This piece closes the rear end of the hydraulic cylinder that tilts a rock breaker's hammer. 60 a year.

Datum: the rear face, which carries the mounting eye's neck, 84 × 80 mm. The barrel, 120 mm bore and 140 mm outside, starts 72 mm ahead of it. At the closed end of the stroke the piston comes to rest 80 mm from the datum, and oil must still reach it there. A DN12 hose elbow with a G 1/2 stud arrives from the side. Its seal needs a true, flat face 34 mm across.

Pressure is 200 bar, with reliefs at 230. When the arm runs into its stop, the barrel may pull with 380 kN. Outdoors, with constant shocks.

The joint to the barrel matters most, so I make it a butt weld right through the wall. The cap has a 60° bevel down to 124 mm diameter, and an 8 mm spigot of 119.8 mm that centres the barrel and backs the root. Between 124 and 140 mm the weld has 3,318 mm², so 380 kN gives 115 MPa.

The body is turned from S355, which welds well, with an outside of 150 mm. A chamber of 90 mm opens toward the piston, so oil gets behind it at the closed end while it rests on the rim. The floor is 20 mm thick. As a clamped plate it sees ¾ × 23 × (45/20)² = 87 MPa at 230 bar.

The G 1/2 port sits on a milled flat, 30 mm from the datum. Its seal face ends before the bevel begins, and it is tapped after welding. The rear edge is coned to 122 mm, which still carries the eye's neck.

The model, in CadQuery:

```python
"""Cap."""

import math
import cadquery as cq

THREADS = {
    "G1/2": (21, 1.814, 19),  # ISO 228 oil ports
}
PLAY = 0.1
LEAD = 1
WELD_GROOVE, WELD_LAND = 60, 2  # single-bevel butt welds: the opening in degrees, and the root face; the weld fills the groove that is drawn
BORE = 120
CAP = 150
CAP_L = 72
CAP_SPIGOT = 8
CAP_FLOOR = 20
CAP_PORT = 30
CAP_FLAT = 4


def bevel(outside, root):
    """The length of the cone that opens a weld's groove."""
    return math.ceil((outside - root) / 2 * math.tan(math.radians(WELD_GROOVE)))


spigot, top, room, root = BORE - 2 * PLAY, CAP_L + CAP_SPIGOT, BORE - 30, BORE + 2 * WELD_LAND
flat = CAP / 2 - CAP_FLAT

# half the section of the turned piece, from (diameter, z) points
section = [(0, 0), (CAP - 28, 0), (CAP, 14), (CAP, CAP_L - bevel(CAP, root)), (root, CAP_L), (spigot, CAP_L), (spigot, top - LEAD),
           (spigot - 2 * LEAD, top), (room + 2 * LEAD, top), (room, top - LEAD), (room, CAP_FLOOR), (0, CAP_FLOOR)]
end = (
    cq.Workplane("XZ")
    .polyline([(d / 2, z) for d, z in section])
    .close()
    .revolve(360, (0, 0), (0, 1))
)
end = end.cut(cq.Workplane("XY", origin=(flat, 0, 0)).box(10, CAP, top, centered=(False, True, False)))

# a port for a hose
major, _, core = THREADS["G1/2"]
depth = round(flat - room / 2 + 6)
result = end.copyWorkplane(cq.Workplane("YZ", origin=(flat, 0, CAP_PORT))).cboreHole(core, major, 15, depth)
```
